- Folding arm that carries one rotor motor of a 250 g drone.
- Datum: hinge axis = z, with the arm along -x.
- Hinge pin: 7.3 mm collar up to z 8.8, then a 4 mm shank to 16.8. The body's ears leave z 6.5 to 16.8 free.
- A detent cam, 7 mm across with two keys (8.6 mm over both, 1.8 wide, on a line at 158° from +x), slides in the arm without turning. A 6.8 mm spring behind it bears at z 15.2.
- The pin's stop lug is 30° wide, at radius 5.25 to 6.4, up to z 9.8. It stands at 134° with the arm open and at 2° folded.
- Motor: seat at (-70.5, 0, 31.9), 13.8 mm across, three M1.6 screws from below on a 5.3 mm radius. Its 6.4 mm bearing tube reaches 0.6 mm below the seat and its shaft 1.9 mm; its 17.6 mm rotor turns from 2.5 mm above the seat.
- Downward lamp 10.4 mm beyond the motor axis, its lens 4.2 mm along the arm and 8.2 mm across.
- Three 0.7 mm wires and one of 0.6 mm leave the hinge at z 12.4, on the -y side.
- Load: 10 N at the motor, against the stop.
- 500,000 a year; walls down to 0.85 mm fill.

A light, stiff arm with wires inside wants a closed box, but a core could not be drawn out past the knuckle or the motor seat. So the arm is a channel of glass-filled nylon, injection moulded with walls of about 0.9 mm, and open below from 11.5 to 57.5 mm for a glued cover. Three pairs of webs, about 1 mm thick, reach into the cover, locate it and lap its joints.

The knuckle is 12.6 mm across. It runs on the pin's collar below and on the shank above, with the cam and spring between. Two keyways let the cam slide but not turn.

The stop is a slot of 132 + 30 = 162° round the knuckle. The 10 N push gives 705 N mm, or 123 N at 5.75 mm radius. On about 3 mm² that is 41 MPa, which this nylon carries.

The wires cross the heel, run behind a glued band 0.95 mm thick, and then lie in an open groove, where they wind on and off as the arm folds. The motor stands on a 1.2 mm web, with its screws reached from below.

The rotor does not turn free yet. It starts at z 34.4, and the pad's rim at 34.1 leaves it 0.3 mm. But the beam, 33.9 high in the middle of its end, tilts up toward -y: 3 mm out it gains 0.9 and loses 0.3 to its rounding. That makes 34.5 at the end and about 34.4 under the rotor's rim, so the two touch. The beam must be cut down to z 34.1 within 9.2 mm of the motor axis, where it is solid.

The part in build123d (millimetres):

```python
"""Right rear arm. It is drawn as the left one, along +x, and mirrored at the end to lie along -x."""

import math
from functools import cache
from build123d import *

UP = (0, 0, 1)
WALL = 1.0
ARM_WALL = 0.85
GAP, BOND, DRAFT = 0.1, 0.03, 1.0
PIN_D = 4
CAM_T = 1.2
CAM_BORE = 7.3
KEY_R, KEY_W = 4.3, 1.8  # the cam slides on two keys at its rim
TOOTH_H = 0.7
RAMP = 30
RAMP_R = 2.8
OVER_CENTRE = 8.5
SPRING_L = 5
REAR_OPEN = 44
REAR_FOLD = 132
EAR_TOP = 6.5
KNUCKLE_TOP = 16.7
KNUCKLE_R = 6.3
KNUCKLE_Z, REAR_SPRING_SEAT = EAR_TOP + 0.3, KNUCKLE_TOP - 1.5
REAR_MOTOR = (70.5, 0, 28.4)
REAR_BEAM = [(9, -4.6, 7.2, 7.9, 15.7), (14, -4.9, 7.6, 9.4, 17.9), (36, -5.2, 7.1, 17.8, 25.6), (57, -5.2, 6.3, 26, 32.8), (63, -4.6, 5.4, 29.3, 33.9)]
REAR_BEAM_ROLL, REAR_COVER = -0.3, (11.5, 57.5)
WEB_Y, WEB_X = ((-2.6, -1.7), (4.1, 5)), ((11, 23), (36, 40), (53, 58))
BAND_Z, BAND_H, BAND_END = 12.4, 3.8, -92
GROOVE = ((4.5, -84), (4.7, -126), (5.5, -170))  # its floor, by radius and angle
LAMP_R, LAMP = 10.4, (4.2, 8.2)
PAD_R, PAD_H, PAD_PARTING, CAP_R, CAP_T, WEB_Z, SEAT_Z = 9.2, 5.7, 2.8, 8.1, 0.9, 2.3, 3.5
MOTOR_SCREW_R = 5.3
TUBE_D = 6.4


def sin(angle):
    return math.sin(math.radians(angle))


def cos(angle):
    return math.cos(math.radians(angle))


def tan(angle):
    return math.tan(math.radians(angle))


def polar(r, angle):
    return r * cos(angle), r * sin(angle)


def point(place, *xyz):
    return (place * Pos(*xyz)).position


def flipped(shape):
    return shape.mirror(Plane.YZ)


def oblong(x0, x1, y0, y1):
    return [(x0, y0), (x1, y0), (x1, y1), (x0, y1)]


def peg(at, along, d, length, draft=DRAFT):
    """A boss or cored hole, d across at its start."""
    plane = Plane(Vector(at), z_dir=along)
    return Solid.make_cone(d / 2, d / 2 - length * tan(draft), length, plane) if draft else Solid.make_cylinder(d / 2, length, plane)


def grown(corners, by):
    """The polygon with each side moved outward."""
    p = [Vector(c) for c in corners]
    sense = math.copysign(1, sum(a.cross(b).Z for a, b in zip(p, p[1:] + p[:1])))
    out = [(b - a).normalized().cross(Vector(0, 0, sense)) for a, b in zip(p, p[1:] + p[:1])]
    return [tuple(c + (m + n) * (by / (1 + m.dot(n))))[:2] for c, m, n in zip(p, out[-1:] + out, out)]


def outline(corners, r=0.0):
    """A closed wire through corners that lie in one plane, rounded by r."""
    p = [Vector(c) for c in corners]
    if not r:
        return Wire.make_polygon(p)
    arcs = []
    for a, b, c in zip(p[-1:] + p, p, p[1:] + p[:1]):
        u, v = (a - b).normalized(), (c - b).normalized()
        half = u.get_angle(v) / 2
        back = min(r / tan(half), 0.47 * (a - b).length, 0.47 * (c - b).length)
        arcs.append((b + u * back, b + (u + v).normalized() * back * (1 - sin(half)) / cos(half), b + v * back))
    return Wire([e for a, b in zip(arcs, arcs[1:] + arcs[:1]) for e in (Edge.make_three_point_arc(*a), Edge.make_line(a[2], b[0]))])


def slab(corners, z0, z1, r=0.0, draft=DRAFT, at=Plane.XY):
    """The rounded polygon, drawn from z0 to z1 and narrowing by the draft."""
    less = abs(z1 - z0) * tan(draft)
    foot = outline([at.from_local_coords((*c, z0)) for c in corners], r)
    if not draft:
        return Solid.extrude(Face(foot), at.z_dir * (z1 - z0))
    return Solid.make_loft([foot, outline([at.from_local_coords((*c, z1)) for c in grown(corners, -less)], r and max(r - less, 0.1))], True)


def diamond(corners, z, down, up, r=0.0, draft=DRAFT, at=Plane.XY):
    """The rounded polygon, drafted both ways from a parting at z."""
    rims = [(z - down, down * tan(draft)), (z, 0), (z + up, up * tan(draft))]
    return Solid.make_loft([outline([at.from_local_coords((*c, h)) for c in grown(corners, -less)], r and max(r - less, 0.1)) for h, less in rims], True)


def about(x, y, w, h):
    return oblong(x - w / 2, x + w / 2, y - h / 2, y + h / 2)


def spun(profile, at=Plane.XY, start=0, angle=360):
    """The polygon of (radius, height), revolved about the plane's normal."""
    face = Face(Wire.make_polygon([at.from_local_coords((*polar(r, start), z)) for r, z in profile]))
    return Solid.revolve(face, angle, Axis(at.origin, at.z_dir))


def loop(poles):
    """A smooth closed curve inside its control polygon."""
    if len(poles) < 20:
        poles = [q for a, b, c in zip(poles[-1:] + poles, poles, poles[1:] + poles[:1]) for q in ((a + b * 6 + c) / 8, (b + c) / 2)]
    return Wire([Edge.make_bspline(poles, range(len(poles) + 1), 3, periodic=True)])


def eased(rows, count):
    """Rows at even steps, on curves that pass through the given ones and never overshoot them."""
    steps = [math.hypot(b[0] - a[0], max(abs(v - u) for u, v in zip(a[1:4], b[1:4]))) for a, b in zip(rows, rows[1:])]
    rates = [[(v - u) / h for u, v in zip(a, b)] for a, b, h in zip(rows, rows[1:], steps)]
    slopes = [rates[0], *([2 * p * q / (p + q) if p * q > 0 else 0 for p, q in zip(a, b)] for a, b in zip(rates, rates[1:])), rates[-1]]
    out = []
    for i in range(count):
        s, k = i * sum(steps) / (count - 1), 0
        while k < len(steps) - 1 and s > steps[k]:
            s, k = s - steps[k], k + 1
        t, h = s / steps[k], steps[k]
        out.append([(1 + 2 * t) * (1 - t) ** 2 * a + t * (1 - t) ** 2 * h * p + t * t * (3 - 2 * t) * b + t * t * (t - 1) * h * q
                    for a, b, p, q in zip(rows[k], rows[k + 1], slopes[k], slopes[k + 1])])
    return out


def sculpt(net, axis, wall, placed, ends=(1, 1)):
    """A smooth solid through sections of control points along axis. With a wall: the room inside, whose ends move in by ends x wall."""
    axis, rings = Vector(axis), []
    for i, row in enumerate(net):
        middle, poles = sum(row, Vector()) / len(row), []
        for j, p in enumerate(row):
            across = (row[(j + 1) % len(row)] - p).normalized() + (p - row[j - 1]).normalized()
            out = across.cross(net[min(i + 1, len(net) - 1)][j] - net[max(i - 1, 0)][j]).normalized()
            out *= math.copysign(wall, across.cross(axis).dot(p - middle))
            if i in (0, len(net) - 1):
                out -= axis * (out.dot(axis) + (ends[0] if i == 0 else -ends[1]) * wall)
            poles.append(placed(p - out))
        rings.append(loop(poles))
    return Solid.make_loft(rings)


def tube(rows, wall=0.0, full=0.41, roll=0.0, ends=(1, 1), at=Location()):
    """A limb along x through rows (x, y0, y1, z0, z1). full: 0.41 an ellipse, 0.7 nearly square; roll lifts the +y edge."""
    unit, net = [(1, full), (full, 1), (-full, 1), (-1, full), (-1, -full), (-full, -1), (full, -1), (1, -full)], []
    for x, y0, y1, z0, z1 in eased(rows, 12):
        a, b = (y1 - y0) * 12 / (23 + full), (z1 - z0) * 12 / (23 + full)
        net.append([Vector(x, (y0 + y1) / 2 + a * u, (z0 + z1) / 2 + b * v + roll * a * u) for u, v in unit])
    return sculpt(net, (1, 0, 0), wall * 1.11, lambda p: point(at, *p), ends)


def cut(*shapes):
    add(list(shapes), mode=Mode.SUBTRACT)


def common(a, b):
    return Part(a.intersect(b).solids())


FRONT_VIEW = Plane.XZ  # outlines in (x, z), drawn forward
REAR_PAD = Plane(REAR_MOTOR)


@cache
def rear_beam(wall=0.0):
    return tube(REAR_BEAM, wall, 0.52, REAR_BEAM_ROLL)


def pad(at):
    """The round seat of a motor."""
    return spun([(0, 0), (PAD_R - 0.7, 0), (PAD_R - 0.08, 0.6), (PAD_R, PAD_PARTING), (PAD_R - 0.06, PAD_H), (0, PAD_H)], at, 90)


def lamp_bracket():
    return slab([(3, -8.1), (14, -5.3), (14, 5.3), (3, 8.1)], PAD_H - 1.2, 0.2, 1, 3, REAR_PAD)


RAMP_LEAD = math.radians(RAMP_R) * tan(RAMP)  # rise a degree
CAM_LIFT = OVER_CENTRE * RAMP_LEAD
CAM_STACK = CAM_LIFT + CAM_T + SPRING_L


def keyways(mouth, face, turn, more=0.0):
    return Rot(0, 0, turn) * slab(about(0, 0, 2 * KEY_R + 0.25 + more, KEY_W + 0.14 + more), mouth, face + TOOTH_H + CAM_T + 0.15 + more / 2, draft=0.5)


REAR_CAM_FACE = REAR_SPRING_SEAT - CAM_STACK
STOP_LUG, STOP_R, STOP_TOP = 30, (5.25, 6.4), KNUCKLE_Z + 3  # degrees that the rear pin's lug takes; it stands outside the journal


def motor_screws(turn):
    return [polar(MOTOR_SCREW_R, turn + a) for a in (60, 180, 300)]


def motor_seat(at, turn):
    """What is cored out of a pad. turn: the way to the arm, where the wires come in."""
    below = spun([(0, -1), (CAP_R + 0.04, -1), (CAP_R + 0.02, CAP_T), (7.4, CAP_T), (7.35, WEB_Z), (TUBE_D / 2 + 0.05, WEB_Z), (TUBE_D / 2 + 0.05, SEAT_Z),
                  (8.1, SEAT_Z), (8.2, PAD_H + 1), (0, PAD_H + 1)], at, turn + 90)
    holes = [peg(at.from_local_coords((*c, WEB_Z - 0.1)), UP, 1.8, SEAT_Z - WEB_Z + 0.2, 0) for c in motor_screws(turn)]
    turned = at.rotated((0, 0, turn))
    return [below, *holes, slab(oblong(5.2, 13.4, -1.9, 1.9), PAD_H + 1, CAP_T + 0.9, 0.8, at=turned)]


def rear_parting(lift=0.0):
    """The plane through the widest line of a rear arm."""
    a, b = (Vector(x, (y0 + y1) / 2, (z0 + z1) / 2 + lift) for x, y0, y1, z0, z1 in (REAR_BEAM[1], REAR_BEAM[3]))
    return Plane(a, x_dir=b - a, z_dir=(b - a).cross(Vector(0, 1, REAR_BEAM_ROLL)))


def rear_cover_zone(gap=0.0):
    x0, x1 = REAR_COVER
    return common(slab(about(25, 0, 90, 40), 0, -20, draft=0, at=rear_parting()), slab(oblong(x0 + gap, x1 - gap, -12, 14), 32, 0, draft=-0.6))


def heel():
    return diamond([(0, -KNUCKLE_R + 0.05), (REAR_COVER[0] + 1.5, -4.9), (REAR_COVER[0] + 1.5, 7.5), (0, KNUCKLE_R - 0.05)], BAND_Z, 4.9, 3.9, 0, 3)


def band_plan(inner):
    """The outline of the band at a rear arm's root, less inner."""
    arc = [polar(KNUCKLE_R - inner, a) for a in (BAND_END, (BAND_END - 84) / 2, -84)]
    return arc, (REAR_COVER[0] - 1.2, -5.15 + inner)


def band_solid(arc, end, outside, gap):
    wire = Wire([Edge.make_three_point_arc(*arc), *Wire.make_polygon([arc[-1], end, *outside, arc[0]], close=False).edges()])
    return Solid.extrude(Pos(0, 0, BAND_Z - BAND_H / 2 + gap) * Face(wire), (0, 0, BAND_H - 2 * gap))


def wire_groove():
    """Beyond the band it lies open, so that the wires wind on and off the knuckle as the arm folds."""
    end = band_plan(KNUCKLE_R - GROOVE[0][0])[1]
    return band_solid([polar(*c) for c in reversed(GROOVE)], end, [(end[0], -9), (-9, -9), (-9, -0.7)], 0)


def rear_webs():
    # They reach down into the cover, lap its joints and locate it; at the root they carry the beam's moment into the heel
    return [slab(oblong(x0, x1, y0 - 0.1, y1 + 0.1), 6 + 0.4 * x1 + 8, 0.4 * x0 + 2, draft=0.5) for x0, x1 in WEB_X for y0, y1 in WEB_Y]


def heel_passages():
    """The wires' way: from the beam into the heel, then forward to the band."""
    x0 = REAR_COVER[0]
    return slab(oblong(7.2, x0 + 2, -1.6, 4), 5, BAND_Z + 2.2, 1), slab(oblong(5.6, x0 - 1.4, BAND_Z - BAND_H / 2 + 0.2, BAND_Z + BAND_H / 2 - 0.2), 5, 0, 0.5, at=FRONT_VIEW)


@cache
def make_left_rear_arm():
    x0, x1 = REAR_COVER
    with BuildPart() as arm:
        add(spun([(0, KNUCKLE_Z), (KNUCKLE_R - 0.1, KNUCKLE_Z), (KNUCKLE_R, BAND_Z), (KNUCKLE_R - 0.1, KNUCKLE_TOP - 0.5), (KNUCKLE_R - 0.6, KNUCKLE_TOP), (0, KNUCKLE_TOP)], start=180))
        add([heel(), rear_beam()])
        add([pad(REAR_PAD), lamp_bracket()])
        cut(common(rear_beam(ARM_WALL + 0.05), slab(oblong(x0 - 0.33, x1 + 0.33, -12, 14), 0, 40, draft=0.6)))
        add([common(web, rear_beam(WALL / 2)) for web in rear_webs()])
        cut(rear_cover_zone())
        add([common(web, rear_beam(ARM_WALL + BOND)) for web in rear_webs()])
        cut(spun([(0, KNUCKLE_Z - 1), (CAM_BORE / 2 + 0.06, KNUCKLE_Z - 1), (CAM_BORE / 2 - 0.02, REAR_SPRING_SEAT), (PIN_D / 2 + 0.04, REAR_SPRING_SEAT), (PIN_D / 2 + 0.04, 18), (0, 18)]))
        cut(keyways(KNUCKLE_Z - 1, REAR_CAM_FACE, REAR_FOLD / 2 - REAR_OPEN))
        cut(spun(oblong(STOP_R[0] - GAP, 9, KNUCKLE_Z - 1, STOP_TOP + 0.2), start=90 - REAR_OPEN - STOP_LUG / 2, angle=REAR_FOLD + STOP_LUG))
        cut(wire_groove(), *heel_passages())
        cut(*motor_seat(REAR_PAD, 180))
        cut(slab(about(LAMP_R, 0, LAMP[0] + 2 * BOND, LAMP[1] + 2 * BOND), -0.5, CAP_T, 1, 0, REAR_PAD), slab(oblong(6.5, LAMP_R + 1.2, -2.8, 2.8), 0, WEB_Z + 0.1, 0.6, at=REAR_PAD))
    return arm.part


piece = make_left_rear_arm()

with BuildPart() as other:
    add(flipped(piece))

result = other.part
```
